A robotic mower's tail rolls on two casters, 120,000 wheels a year, and each wheel turns on the level 8 mm end of a stainless spindle at about 110 rpm under 62 N, with shocks of 185 N, in mud and wet grass. A thermoplastic rubber tyre, 80 mm across and 36 mm wide, is moulded round it; measured outward from the tyre's middle, the spindle's upright leg stands at -29 mm, a push nut on the axle ends at -17.4 mm, and the axle ends at 20 mm, where a pressed cap must hold the wheel on.

At 110 rpm the 8 mm axle rubs at only 0.05 m/s, so the wheel can run on it directly. The hub is 31 mm long, and a 185 N shock, spread evenly, presses with 185 / (8 x 31) = 0.75 MPa. The bore's slight taper raises that, but PP has ample reserve. A ball bearing would add cost and another thing to seal.

I choose PP because a thermoplastic rubber made for it bonds in the mould, without glue. The rim has a radius of 35 mm, which leaves 5 mm for the tyre, and it steps in at the outer face so that the rubber grips round its edge.

The outer face is a closed web 2.6 mm thick, which mud can't pack from outside. Its middle is sunk 4 mm, so part of the axle's cap lies inside the face. Six ribs tie hub, web and rim together behind it. Everything opens toward the spindle's leg, so a two-plate mould is enough.

The model, in CadQuery:

```python
"""Caster wheel."""

import cadquery as cq

DRAFT = 0.0175  # 1 degree, as a slope
CASTER_D = 80
CASTER_WIDE = 36
SPINDLE_D = 8
CASTER_HUB = (-17, 14)


def turned(*profile):
    """A half section (r, z), revolved about z."""
    return cq.Workplane("XZ").polyline(profile).close().revolve(360, (0, 0, 0), (0, 1, 0))


CASTER_RIM = CASTER_D / 2 - 5

(back, front), half, bore = CASTER_HUB, CASTER_WIDE / 2, SPINDLE_D / 2 + 0.12

wheel = turned(
    (bore, front),
    (10, front),
    (12.5, half),
    (CASTER_RIM - 4, half),
    (CASTER_RIM - 4, half - 2.5),
    (CASTER_RIM - 0.5, half - 4),
    (CASTER_RIM, -half),
    (CASTER_RIM - 2.4, -half),
    (CASTER_RIM - 3, half - 6),
    (CASTER_RIM - 6.5, half - 4.4),
    (CASTER_RIM - 6.5, half - 2.6),
    (13.8, half - 2.6),
    (11.3, front - 2.6),
    (7.15, front - 2.6),
    (6.8, back),
    (bore + 0.3, back),
)
# round the lip of the recess around the hub
wheel = (
    wheel.edges()
    .filter(lambda e: e.geomType() == "CIRCLE" and abs(e.radius() - 12.5) < 0.01)
    .fillet(1)
)

# one drafted spoke, narrowing towards the back and kept inside the web
spoke_length, spoke_wide, spoke_deep = CASTER_RIM - 7.5, 2, 2 * half - 5
narrowing = 2 * DRAFT * 0.55 * spoke_deep
spoke = (
    cq.Workplane("XY", origin=(6 + spoke_length / 2, 0, half - 1))
    .rect(spoke_length, spoke_wide)
    .workplane(offset=-spoke_deep)
    .rect(spoke_length - narrowing, spoke_wide - narrowing)
    .loft(ruled=True)
    .intersect(
        turned(
            (0, -half),
            (40, -half),
            (40, half - 6),
            (CASTER_RIM - 5.5, half - 3.5),
            (CASTER_RIM - 5.5, half - 1.3),
            (13, half - 1.3),
            (10.6, front - 1.3),
            (0, front - 1.3),
        )
    )
)
for k in range(6):
    wheel = wheel.union(spoke.rotate((0, 0, 0), (0, 0, 1), 60 * k))

result = wheel
```
